A toy truck's motor drives the rear axle through one gear pair at 7:1. You have the large gear; 100,000 a year.

Datum: the outboard face of a 3.4 mm collar on the 2.0 mm knurled steel axle, against which the gear is pressed.
- The pinion has 8 teeth of module 0.3 and 20°, with a root radius of 0.8 mm, a tip radius of 1.55 mm and teeth 0.48 mm thick on the pitch circle. They cover 1.6 to 5.2 mm from the datum.
- Centres vary from 9.58 to 9.68 mm with the bearings' play. The mesh must run freely throughout.
- The axle floats 0.3 mm each way.
- The gear runs through a slot in the floor, from 1.7 to 5.6 mm.

The motor gives only about 0.1 mN m, so friction matters. Hand spinning puts 2 mN m on the axle. The mesh runs dry and open.

Seven times eight gives 56 teeth. Acetal runs dry with little friction, and moulding makes teeth this small at no extra cost.

The play in the centres is a third of the module, so standard teeth would bind or run rough. These reach from 7.9 to 8.67 mm radius and are only 0.3 mm thick on the pitch circle, which leaves 0.16 mm of backlash beside the thick pinion teeth. A hard flick loads a tooth with 2 / 8.4 = 0.24 N, or about 6 MPa in bending even at that thickness.

The face is 2 mm wide and sits from 2.4 to 4.4 mm, clear of the slot with the float included. A 1 mm web joins the rim to a hub 4.4 mm in diameter and 4.4 mm long. That length keeps the gear square on the rod and sets its distance from the collar. The bore is 1.95 mm for the press, with a chamfer at the end that goes on first.

CAD program (FreeCAD, mm):

```python
"""Gear. Axis along z, which points outboard; z = 0 is the middle of the toothed face, and the collar's face (the datum) is at z = -3.4."""

import FreeCAD as App
import Part
from FreeCAD import Vector
from math import acos, cos, pi, radians, sin, tan

DRAFT = 0.7
LEAN = tan(radians(DRAFT))
AXLE_D = 2
PRESS = 0.05  # interference of the bores on the axles
WEB = 1
MODULE = 0.3
GEAR_TEETH = 56
GEAR_TOOTH = (7.9, 8.67, 0.3)
GEAR_FACE = 2
GEAR_HUB_D = 4.4
GEAR_HUB_L = 4.4


def teeth(count, root, tip, thickness):
    """Involute spur teeth of 20 degrees, the first one on +x."""
    pitch, pressure = MODULE * count / 2, radians(20)
    base, thick = pitch * cos(pressure), thickness / (2 * pitch) + tan(pressure) - pressure

    def point(radius, tooth, side):
        roll = acos(min(base / radius, 1))
        angle = 2 * pi * tooth / count + side * (thick - tan(roll) + roll)
        return Vector(radius * cos(angle), radius * sin(angle), 0)

    middle = (root + tip) / 2
    edges = []
    for k in range(count):
        edges += [
            Part.Arc(point(root, k, -1), point(middle, k, -1), point(tip, k, -1)).toShape(),
            Part.LineSegment(point(tip, k, -1), point(tip, k, 1)).toShape(),
            Part.Arc(point(tip, k, 1), point(middle, k, 1), point(root, k, 1)).toShape(),
            Part.LineSegment(point(root, k, 1), point(root, (k + 1) % count, -1)).toShape(),
        ]
    return Part.Face(Part.Wire(edges))


# Toothed rim, web and a hub that is pressed over the axle's knurl
profile = teeth(GEAR_TEETH, *GEAR_TOOTH)
profile.translate(Vector(0, 0, -GEAR_FACE / 2))
gear = profile.extrude(Vector(0, 0, GEAR_FACE))
gear = gear.cut(Part.makeCylinder(MODULE * GEAR_TEETH / 2 - 1.5, GEAR_FACE - WEB, Vector(0, 0, -GEAR_FACE / 2)))

hub_z = GEAR_FACE / 2 - GEAR_HUB_L
hub = Part.makeCone(GEAR_HUB_D / 2, GEAR_HUB_D / 2 + GEAR_HUB_L * LEAN, GEAR_HUB_L, Vector(0, 0, hub_z))
gear = gear.fuse(hub).removeSplitter()
gear = gear.cut(Part.makeCylinder((AXLE_D - PRESS) / 2, GEAR_HUB_L + 2, Vector(0, 0, hub_z - 1)))

hub_edges = [e for e in gear.Edges if abs(e.CenterOfMass.z - hub_z) < 1e-3]
gear = gear.makeChamfer(0.3, [min(hub_edges, key=lambda e: e.Curve.Radius)])

result = gear
Part.show(result)
```
